- Takes the pull of an underwater vehicle's tether into its frame: 400 N, from any side.
- Frame tube: 25 mm outside diameter, upright. A cap closes round its far side. A 12 mm peg, welded to the tube there, enters the cap and keeps the clamp from turning and sliding.
- Tether: 14 mm, in a rubber sleeve of 20 mm outside diameter, parallel to the tube and 45 to 60 mm from it, axis to axis. A second cap closes round it.
- Each cap is held by two M6 x 30 screws, 21 mm either side of the centre line, with 14.5 mm of their length outside this part.
- A flared guide, 48 mm high, stands on top of one of the two. Its four M5 x 50 screws come from below, at ±12.5 mm (toward the tube) and ±11 mm from the tether's axis; two pass through this part. Its threads are 17 mm deep.
- Sea water, sun on deck. Two a year.

Acetal doesn't corrode or scratch the frame's paint, and it holds a thread if that is long enough. It must be the black, UV-stabilised grade, because sun makes natural acetal brittle. At two a year it is milled from 35 mm plate. That thickness leaves 15 mm of each M5 x 50 screw in the guide.

The block is 51 x 60 mm, with a half-bore at each end: 25 mm for the tube, 19 mm for the 20 mm sleeve, which is thus squeezed and grips the tether. Both end faces stop 0.5 mm short of the bores' axes, so the caps clamp before they meet the block.

The axes are 52 mm apart because M6 holes enter from both ends. Each is about 22.5 mm deep with its drill point, and 6 mm remains between them.

The hardest pull is at the guide's lip, 65 mm above the block's middle: 26 N m, prising over an edge 17.5 mm away. With the direct pull, each screw sees about 950 N. Each reaches 15.5 mm into its thread, so the acetal sees about 950 / (π x 5 x 15.5) = 4 MPa in shear.

The part in CadQuery (millimetres):

```python
"""Cleat."""

from math import radians, tan
import cadquery as cq

PITCH = {3: 0.5, 4: 0.7, 5: 0.8, 6: 1, 8: 1.25, 10: 1.5}
CORE = {3: 2.5, 4: 3.3, 5: 4.2, 6: 5, 8: 6.8, 10: 8.5}
CLEAR = {3: 3.4, 4: 4.5, 5: 5.5, 6: 6.6, 8: 9, 10: 11}
RUN_OUT = 3  # pitches drilled under a blind thread
POINT = tan(radians(31))  # 118 degree drill
TUBE_D = 25
TUBE_R = TUBE_D / 2
ARM_T = 35
SPLIT = 0.5
TUBE_EAR = 30
TUBE_SCREW = 21
CLAMP_TAP = 18
CLEAT_BORE = 19
CLEAT_L = 52
MOUTH_SCREWS = [(x, y) for x in (-12.5, 12.5) for y in (-11, 11)]


def tap(size, depth):
    core_r = CORE[size] / 2
    core_depth = depth + RUN_OUT * PITCH[size]
    return (
        cq.Workplane("XY")
        .polyline([
            (0, 0),
            (0, size / 2),
            (depth, size / 2),
            (depth, core_r),
            (core_depth, core_r),
            (core_depth + core_r * POINT, 0),
        ])
        .close()
        .revolve(360, (0, 0, 0), (1, 0, 0))
    )


CLEAT_HOLES = [(x, y) for x, y in MOUTH_SCREWS if x > 0]  # two of the bellmouth's screws pass the cleat, and two its cap

cleat = (
    cq.Workplane("XY")
    .center(CLEAT_L / 2, 0)
    .rect(CLEAT_L - 2 * SPLIT, 2 * TUBE_EAR)
    .extrude(ARM_T)
    .cut(cq.Workplane("XY").circle(CLEAT_BORE / 2).extrude(ARM_T))
    .cut(cq.Workplane("XY").center(CLEAT_L, 0).circle(TUBE_R).extrude(ARM_T))
)

clamp_tap = tap(6, CLAMP_TAP)
for side in (-1, 1):
    y = side * TUBE_SCREW
    cleat = cleat.cut(clamp_tap.translate((SPLIT, y, ARM_T / 2)))
    cleat = cleat.cut(
        clamp_tap.rotate((0, 0, 0), (0, 0, 1), 180).translate((CLEAT_L - SPLIT, y, ARM_T / 2))
    )

result = (
    cleat.faces(">Z")
    .workplane(origin=(0, 0, ARM_T))
    .pushPoints(CLEAT_HOLES)
    .hole(CLEAR[5])
)
```
